A motor's holding brake clamps a disc that turns with the shaft. It must hold at least 1.3 N·m dry, with 195 N of clamping force, and run free at 3,500 rpm when released. Positions are along the axis from the fixed plate's rubbing face, positive toward the moving plate.

- Fixed plate: −2.4 to 0, bore 38.6 mm.
- Moving plate: flat, bore 28 mm; it follows the disc's thickness, up to 3 mm.
- Drive: a square hub, 30 mm across flats, corners on a 33.2 mm circle, from −3.7 to 1.3. The disc slides on it and is fitted blind, from the plus side.
- Three posts, 4.2 mm across, stand at R24.2.
- Winding ends begin at −4.5.

Yearly need: 3,000.

Clamping force is limited, so the rubbing faces go as far out as the posts allow: 43 mm across, 0.6 mm clear of them. A 0.4 mm relief inside 38 mm keeps contact near the rim, at a mean radius of 20.3 mm. A bakelite-bonded lining with friction never under 0.25 then holds 2 × 0.25 × 195 × 0.0203 = 2.0 N·m on two faces.

The hub's square ends at 1.3 mm, so a 2.5 mm disc alone would have only 1.3 mm on it, chamfers included. A 37.4 mm boss reaches through the fixed plate's bore, with 0.6 mm of air round it, and makes the hole 4.5 mm long. Of this, 3.7 mm lies on the hub, and 2.3 mm bears fully, between the 0.7 mm chamfers of hub and disc.

The disc is hot-pressed from a weighed charge, with 0.5° of draft in the square, and then faced, since its thickness sets the brake's gap. The square has 0.1 mm of play a side and a 0.7 mm chamfer at the boss end, where the hub enters.

CAD program (build123d, mm):

```python
"""Friction disc. It rubs near its rim only. A boss reaches through the fixed plate to give the square its length."""

from build123d import *

DRAFT = 0.5
DISC_T = 2.5
FIXED_PLATE_T = 2.4
DISC_D, DISC_PLAY, DISC_BOSS_D, DISC_RELIEF_D, DISC_RELIEF_H = 43, 0.2, 37.4, 38, 0.4
BRAKE_HUB_D = 33.2
BRAKE_HUB_FLATS = 30
SQUARE_LEAD_IN = 0.7  # on the hub's square and in the disc's
BELOW = (Align.CENTER, Align.CENTER, Align.MAX)
ABOVE = (Align.CENTER, Align.CENTER, Align.MIN)
stock = 0.0

with BuildPart() as disc:
    Cylinder(DISC_D / 2, DISC_T + stock, align=ABOVE)
    Cylinder(DISC_BOSS_D / 2, FIXED_PLATE_T, align=BELOW)
    with Locations((0, 0, DISC_T - DISC_RELIEF_H)):
        Cylinder(DISC_RELIEF_D / 2, DISC_T, align=ABOVE, mode=Mode.SUBTRACT)
    with BuildSketch(Plane.XY.offset(DISC_T - DISC_RELIEF_H)):
        Rectangle(BRAKE_HUB_FLATS + DISC_PLAY, BRAKE_HUB_FLATS + DISC_PLAY)
        Circle(BRAKE_HUB_D / 2 + DISC_PLAY, mode=Mode.INTERSECT)
    extrude(amount=-DISC_T - FIXED_PLATE_T, taper=-DRAFT, mode=Mode.SUBTRACT)
    chamfer(disc.faces().sort_by(Axis.Z)[0].inner_wires()[0].edges(), SQUARE_LEAD_IN)

result = disc.part
```
